The gantry of a small engraving router is pushed back and forth by one lead screw, and this part passes the thrust from the nut to the gantry: 150 N running and 220 N at rest, both ways. Take the screw's axis at the part's front face as datum. The gantry's flat underside is 15 mm above it, with M4 threads 14 mm to each side and 18 mm back, and 4 mm pins 14 mm to each side and 29 mm back, standing 8 mm down. The screw is 10 mm across and passes right through. Its two-part brass nut is 16 mm across and reaches 30 mm in from a flange with two M4 holes, 13 mm to each side. A spring pushes the halves apart, and the loose half must have a floor to rest on before the screw is fitted. 2,000 a year.

A stepped bore is the heart of this part. It is 16 mm across for 30.4 mm, then 12 mm through to the back. The step is the floor for the nut's loose half, so tightening the flange compresses the spring before the screw is there. The extra 0.4 mm lets the screw lift that half clear of the floor.

The rest is a plain block, 40 x 36 x 28 mm, milled from 6061-T6 bar. At one a machine and with so plain an outline, a die of its own would gain little over bar.

Two M4 threads, 9 mm deep, take the nut's flange. Two 4.5 mm holes run up through the block for the fixing screws, and two reamed holes of 4.03 mm slip over the pins and hold the nut square to its screw.

The thrust acts 15 mm below the joint. At 220 N the tipping moment is 3.3 N m, and the screws stand 18 mm from either end, so together they hold 183 N.

The model, in build123d:

```python
"""Nut bracket."""

from build123d import *

PITCH = {3: 0.5, 4: 0.7, 5: 0.8, 6: 1.0}
CLEAR = {3: 3.4, 4: 4.5, 5: 5.5, 6: 6.6}
LEAD_IN = 0.4
DOWEL_D = 4
DOWEL_DEPTH = 9
DOWEL_SLIP = DOWEL_D + 0.03
Y_AXIS_Z = 31
NUT_D = 16
NUT_HOLES = (-13, 13)
NUT_L, NUT_LIFT, SCREW_WAY = 30, 0.4, 12  # the loose half lies on the floor of its bore until the screw lifts it
NUT_DEPTH = NUT_L + NUT_LIFT
TIE_Z = 46
BLOCK_H = 28
BLOCK_AXIS = TIE_Z - Y_AXIS_Z
BRACKET_W = 40
BRACKET_L = 36
BRACKET_HOLES, BRACKET_DOWELS = [[(side * 14, y) for side in (-1, 1)] for y in (18, 29)]
DOWN = (Align.CENTER, Align.CENTER, Align.MAX)
CORNER = (Align.MIN, Align.MIN, Align.MIN)
Y = Vector(0, 1, 0)


def facing(at, out, across=None):
    """A place whose z looks along out."""
    return Plane(origin=at, z_dir=out, x_dir=across).location


def bore(d, depth, lead_in=0.0):
    """A flat-bottomed hole, down from each current place."""
    Cylinder(d / 2, depth, align=DOWN, mode=Mode.SUBTRACT)
    if lead_in:
        Cone(d / 2, d / 2 + lead_in, lead_in, align=DOWN, mode=Mode.SUBTRACT)


def dowel_hole():
    """Blind and reamed, with its deeper pilot hole."""
    bore(DOWEL_SLIP, DOWEL_DEPTH, LEAD_IN)
    bore(DOWEL_D - 0.2, DOWEL_DEPTH + 1)


def core_depth(m, depth):
    return depth + 2 * PITCH[m]


def tapped(m, depth):
    """A blind metric thread with its deeper core hole."""
    bore(m, depth)
    bore(m - PITCH[m], core_depth(m, depth))


def slab(x0, x1, y0, y1, z0, z1, mode=Mode.ADD):
    with Locations((x0, y0, z0)):
        Box(x1 - x0, y1 - y0, z1 - z0, align=CORNER, mode=mode)


NUT_TAP = 9

with BuildPart() as bracket:
    slab(-BRACKET_W / 2, BRACKET_W / 2, 0, BRACKET_L, BLOCK_AXIS - BLOCK_H, BLOCK_AXIS)
    with Locations(facing((0, 0, 0), -Y)):
        bore(NUT_D, NUT_DEPTH, LEAD_IN)
        bore(SCREW_WAY, BRACKET_L)
    with Locations(*[facing((x, 0, 0), -Y) for x in NUT_HOLES]):
        tapped(4, NUT_TAP)
    with Locations(*[(x, y, BLOCK_AXIS) for x, y in BRACKET_HOLES]):
        bore(CLEAR[4], BLOCK_H)
    with Locations(*[(x, y, BLOCK_AXIS) for x, y in BRACKET_DOWELS]):
        dowel_hole()

result = bracket.part
```
